On the tail of a servo motor's shaft, the resolver's rotor must sit 18 mm behind the rear bearing, and a picked shim of nominally 0.5 mm takes up the tolerance, so this part fills the other 17.5 mm. It slides onto a shaft of 9.94 mm after passing a spring ring that stands up to 9.7 mm across, turns at 6000 rpm inside a 19 mm hole, and bears on the shim (10 x 16 mm) at one end and on a resolver hub of 13 mm at the other. Pressing the resolver on loads it with some 500 N; 20,000 are needed a year.

Only the length and the squareness of the ends matter here, and both come easily from a lathe. Free-cutting steel 11SMnPb30 turns fast from bar with short chips, and the dry inside of the motor asks for no coating.

The sleeve is 17.5 mm long. Its 10 mm bore slips over the spring ring with 0.15 mm a side, and over the shaft with 0.03 mm. The outside is 13 mm, like the resolver's hub, so it supports the hub squarely and turns 3 mm clear of the hole.

Chamfers of 0.3 mm ease it onto the shaft. They leave an end face from 10.6 to 12.4 mm, 32 mm², so 500 N makes about 15 MPa, which the steel does not feel.

The model, in CadQuery:

```python
"""Spacer."""

import cadquery as cq

FRONT_L = 26
STACK_L = 54
REAR_L = 33
LEAD_IN = 0.3
SHIM_T = 0.5  # shims DIN 988, picked from 0.2 to 0.8 by the measured stack: they hold the preload and the resolver's place within 0.1
REAR_BEARING, REAR_BEARING_Z = (10, 26, 8), -18  # 6000; its front face
RESOLVER_Z = -11
SPACER_D = 13
STACK_X = -FRONT_L
REAR_X = STACK_X - STACK_L
HOUSING_X = REAR_X - REAR_L
REAR_BEARING_X = REAR_X + REAR_BEARING_Z
SPACER_X = REAR_BEARING_X - REAR_BEARING[2]
RESOLVER_X = HOUSING_X + RESOLVER_Z
bore = REAR_BEARING[0]
outside = SPACER_D
length = SPACER_X - SHIM_T - RESOLVER_X
edge = LEAD_IN

result = (
    cq.Workplane("XY")
    .circle(outside / 2)
    .circle(bore / 2)
    .extrude(length)
    .edges("%CIRCLE")
    .chamfer(edge)
)
```
